The live conductor of a coaxial lightning arrester runs from a type N pin to a type N socket, and a gas tube presses on its middle. Positions in mm from the tube's axis; minus is the plug end.

- Pin: 1.60 to 1.68, contact plane at -32.75, shoulder at least 5.33 behind it.
- Socket: tip between +32.4 and +32.9, gripping pins of 1.60 to 1.68.
- Insulators on both sides, from 6.5 to 21: bore 2.95, with a counterbore 5.45 x 1.8 on the inner face to locate the conductor.
- Outer bores: 11.5 round the tube, 10 in PTFE, 7 in air; 50 ohm in the last two.
- Tube: electrode 8 across, seated flat 0.3 off the line's axis, pressed with up to 75 N.
- The tube's 0.7 pF needs a capacitive step at each counterbore.
- 1.5 A continuous and a 20 kA surge (8/20 µs); 20,000 a year.

The socket needs spring, the middle needs bending strength and the whole must conduct. Hard phosphor bronze does all three without the price of beryllium copper. It is turned in one piece and gold plated.

The rod is 3.04, which gives 50 ohm in both bores. Collars of 5.5 x 1.8 fill the counterbores: they locate the rod and provide the capacitance.

A flat 0.3 above the axis seats the tube. At 11 long it clears the 8 mm electrode by 1.5 at each end. Its section is 4.5 mm² with a modulus of 1.0 mm³, so 75 N gives about 170 MPa.

The pin is 1.65, its shoulder 5.5 behind the contact plane; its 2.1 mm² must be surge-tested.

Two crossed slits, 0.4 wide and 6 long, make four socket fingers. They grip on a 1.55 land 1 mm long, and the bore behind is relieved to 1.75. Bored before slitting, the land sets the grip without bending fingers in.

CAD program (FreeCAD, mm):

```python
"""Centre conductor. The pin points down; the tube's axis, the brief's datum, is at z = TUBE_Z = 33.25."""

import FreeCAD as App
import Part
from FreeCAD import Vector

LINE_D = 3.04
JACK_DEPTH = 9.1
SLEEVE_SETBACK = 0.5
PIN_D, PIN_L, PIN_SETBACK, PIN_TIP_D, PIN_TAPER = 1.65, 4.8, 5.5, 0.6, 1.2
SOCKET_AHEAD, SOCKET_D, SOCKET_DEPTH, SOCKET_LEAD = 5.05, 1.55, 6.5, 0.2
SLIT_W, SLIT_L, SOCKET_TIP_D = 0.4, 6, 2.9  # four fingers, which the pin spreads to the line's size
SOCKET_LAND, SOCKET_CLEAR_D = 1, 1.75  # the bore is relieved behind its mouth instead of the tips being closed in
FINE_EDGE = 0.15
BODY_L = 26
BODY_Z = 20.5
JACK_SEAT = 7
SEAT_DEPTH = 6.5
JACK_OUT = 23.5
COLLAR_D = 5.5
COLLAR_L = 1.8
COLLAR_FROM = 6.5
TUBE_SEAT, TUBE_SEAT_L = 0.3, 11  # a flat on the rod, this far from its axis
BODY_TOP = BODY_Z + BODY_L
TUBE_Z = (BODY_Z + SEAT_DEPTH + BODY_TOP - JACK_SEAT) / 2
TOP = BODY_TOP + JACK_OUT
PIN_Z = SLEEVE_SETBACK + PIN_SETBACK - PIN_L
SOCKET_Z = TOP - JACK_DEPTH + SOCKET_AHEAD

shoulder = PIN_Z + PIN_L
collar_end = COLLAR_FROM + COLLAR_L

# Radius and height of each corner, up the outside and back down the bore
profile = [
    # N pin, rod and socket
    (0, PIN_Z),
    (PIN_TIP_D / 2, PIN_Z),
    (PIN_D / 2, PIN_Z + PIN_TAPER),
    (PIN_D / 2, shoulder),
    (LINE_D / 2 - FINE_EDGE, shoulder),
    (LINE_D / 2, shoulder + FINE_EDGE),
    # lower collar
    (LINE_D / 2, TUBE_Z - collar_end),
    (COLLAR_D / 2 - FINE_EDGE, TUBE_Z - collar_end),
    (COLLAR_D / 2, TUBE_Z - collar_end + FINE_EDGE),
    (COLLAR_D / 2, TUBE_Z - COLLAR_FROM),
    (LINE_D / 2, TUBE_Z - COLLAR_FROM),
    # upper collar
    (LINE_D / 2, TUBE_Z + COLLAR_FROM),
    (COLLAR_D / 2, TUBE_Z + COLLAR_FROM),
    (COLLAR_D / 2, TUBE_Z + collar_end - FINE_EDGE),
    (COLLAR_D / 2 - FINE_EDGE, TUBE_Z + collar_end),
    (LINE_D / 2, TUBE_Z + collar_end),
    (LINE_D / 2, SOCKET_Z - SLIT_L),
    (SOCKET_TIP_D / 2, SOCKET_Z),
    # N socket, for a pin of 1.60 to 1.68
    (SOCKET_D / 2 + SOCKET_LEAD, SOCKET_Z),
    (SOCKET_D / 2, SOCKET_Z - SOCKET_LEAD),
    (SOCKET_D / 2, SOCKET_Z - SOCKET_LAND),
    (SOCKET_CLEAR_D / 2, SOCKET_Z - SOCKET_LAND),
    (SOCKET_CLEAR_D / 2, SOCKET_Z - SLIT_L),
    (SOCKET_D / 2, SOCKET_Z - SLIT_L),
    (SOCKET_D / 2, SOCKET_Z - SOCKET_DEPTH),
    (0, SOCKET_Z - SOCKET_DEPTH),
]
points = [Vector(r, 0, z) for r, z in profile]
face = Part.Face(Part.makePolygon(points + points[:1]))
rod = face.revolve(Vector(0, 0, 0), Vector(0, 0, 1), 360)

# Two crossed slits make the four fingers
for x, y in (COLLAR_D, SLIT_W), (SLIT_W, COLLAR_D):
    rod = rod.cut(Part.makeBox(x, y, SLIT_L, Vector(-x / 2, -y / 2, SOCKET_Z - SLIT_L)))

rod = rod.cut(Part.makeBox(COLLAR_D, COLLAR_D, TUBE_SEAT_L,
                           Vector(-COLLAR_D / 2, TUBE_SEAT, TUBE_Z - TUBE_SEAT_L / 2)))

result = rod.removeSplitter()
Part.show(result)
```
